A corrugated cable conduit leaves a robot's turning column through a plastic holder, and something must carry that holder beside its mounting pad. Put the origin under the holder's centre, level with the pad's top. The pad has two M6 threads at (62, 5) and (88, 5) mm, and its near edge is at x = 46.

The holder stands upright with its foot a few millimetres above that level at most. It has two M5 threads in its foot at (2.8, 10.6) and (−2.8, −10.6), to be reached from below, where the column's casting lies about 4 mm down. The conduit runs 36 mm above the foot and tugs with up to 50 N as the arm moves. Spatter and damp are normal. Yearly need: 1,000.

Pad and holder are almost level, so a flat strip does the job and no bend is needed. It is laser-cut from 3.04 mm DC01 sheet and zinc-plated against damp. At 1,000 a year a blanking tool would be hard to justify.

The strip is 126 mm long and 38 mm wide, with 5 mm corners at its ends. The worst tug slants along the strip, on a lever of √(62² + 38²) = 73 mm to the first pad screw, where the hole leaves 31.4 mm of width. The stress there is 50 × 73/(31.4 × 3.04²/6) = 75 MPa, which soft sheet bears.

The holder's screws come up from below. Low button heads, 2.75 mm high, fit in the 4 mm over the casting; ordinary cap heads would touch it. Their holes are turned with the holder, so the conduit leaves at its proper angle.

The part in CadQuery (millimetres):

```python
"""Lower bracket."""

import cadquery as cq

CLEARANCE = {5: 5.5, 6: 6.6}  # ISO 273 medium

SHEET = 3.04
CLAMP_BOLTS = 22  # between the two M5 screws
LOWER_BRACKET = [(-42, -184), (84, -184), (84, -146), (20, -146), (0, -148), (-42, -148)]
CORNER = 5
LOWER_BRACKET_BOLTS = [(44, -162), (70, -162)]
LOWER_CLAMP = (-18, -167)
CLAMP_ANGLE = -15

# the bracket's own frame stands at the clamp
plan = cq.Workplane("XY", origin=(-LOWER_CLAMP[0], -LOWER_CLAMP[1], 0))

bracket = (
    plan.polyline(LOWER_BRACKET).close().extrude(SHEET)
    .edges("|Z and (<X or >X)").fillet(CORNER)
)

bolt_holes = plan.pushPoints(LOWER_BRACKET_BOLTS).circle(CLEARANCE[6] / 2).extrude(SHEET)
clamp_holes = (
    cq.Workplane("XY")
    .polarArray(CLAMP_BOLTS / 2, 90 + CLAMP_ANGLE, 360, 2)
    .circle(CLEARANCE[5] / 2)
    .extrude(SHEET)
)

result = bracket.cut(bolt_holes).cut(clamp_holes)
```
